Please design the melting conductor of a 16 A, 500 V gG fuse. The datum is the centre of the link, on its axis.

It runs through a sand-filled ceramic bore, 13 mm across, between two copper end plates. Their outer faces are at ±28.05 mm, flat to 9.7 mm from the axis. Each has a 7.4 mm square hole, centred, with 4.4 mm of straight edge per side. The conductor must be joined to those outer faces, which can be reached only from outside; covers sit 0.45 mm beyond them. It goes in through one hole and out of the other.

A tin pellet, 3 x 1 x 1 mm, will be melted across its middle to open it at 25.6 A. It must carry 20 A for an hour, lose 2.5 W at most at 16 A, and pass no more than 4 kA of a 50 kA fault. Count on 100 V per arc, and keep 2 mm of sand round each melting point. Yearly need: 500,000.

A uniform strip thin enough to limit the fault would lose more than 2.5 W at 16 A. This is a copper ribbon, 2.4 x 0.15 mm, with short necks punched in it: 2 mm holes at 8 and 16 mm to each side, and a 10 x 2 mm slot in the middle. Each leaves two 0.2 mm webs, 0.06 mm² in all. Cold resistance is about 6 mΩ, or 1.5 W at 16 A; warm, the ribbon loses just under 2 W.

The tin sits across the slot, where the long webs run hottest, and divides it in two. That makes six arcs, about 600 V; a breaking test must prove it enough.

The ribbon slants by 7° between opposite hole edges. Its middle lies on the axis, and every neck has at least 4 mm of sand. Two vees, 2 mm high, take up growth when hot.

Tabs of 5 mm fold outward onto the plates for spot welding, with a 0.2 mm inside radius. One stays straight until the ribbon is threaded.

The model, in build123d:

```python
"""Element, laid along X from the link's centre; the link's axis is 7° off X, towards +Z."""

from math import cos, radians, sin
from build123d import *

LENGTH = 58  # over the covers
CAP_T = 0.5
INNER_T = 0.35
END_GAP = 0.45  # between an end plate and its cover: room for a tab and a tube 1% long, too narrow for sand to run in
TUBE_L = LENGTH - 2 * (CAP_T + END_GAP + INNER_T)
RIBBON_W = 2.4
RIBBON_T = 0.15  # 6 milliohms cold, just under 2 W warm at 16 A
SLANT = 7
TAB_L = 5
FOLD_R = 0.2
NECK_HOLE_D = 2  # leaves two webs of 0.2, a sixth of the section
NECKS = [side * x for side in (-1, 1) for x in (8, 16)]
SLOT_L = 10  # the long middle neck, hottest in an overload; the tin parts it in two, for six arcs in series
VEES = (-12, 12)  # they take up the hot ribbon's growth, which would else strain the necks
VEE_H = 2
SPAN = (TUBE_L + 2 * INNER_T + RIBBON_T) / cos(radians(SLANT))
TIP_X = SPAN / 2 + TAB_L * sin(radians(SLANT))
TIP_Z = TAB_L * cos(radians(SLANT))
RIBBON_PATH = [
    (-TIP_X, TIP_Z), (-SPAN / 2, 0),
    *[point for x in VEES for point in ((x - VEE_H, 0), (x, VEE_H), (x + VEE_H, 0))],
    (SPAN / 2, 0), (TIP_X, -TIP_Z),
]
points = RIBBON_PATH

with BuildPart() as strip:
    with BuildLine(Plane.XZ) as path:
        FilletPolyline(*points, radius=FOLD_R + RIBBON_T / 2)
    with BuildSketch(Plane(path.line @ 0, x_dir=(0, 1, 0), z_dir=path.line % 0)):
        Rectangle(RIBBON_W, RIBBON_T)
    sweep()
    with Locations([(x, 0) for x in NECKS]):
        Hole(NECK_HOLE_D / 2)
    with BuildSketch():
        SlotOverall(SLOT_L, NECK_HOLE_D)
    extrude(amount=RIBBON_T, both=True, mode=Mode.SUBTRACT)

result = strip.part
```
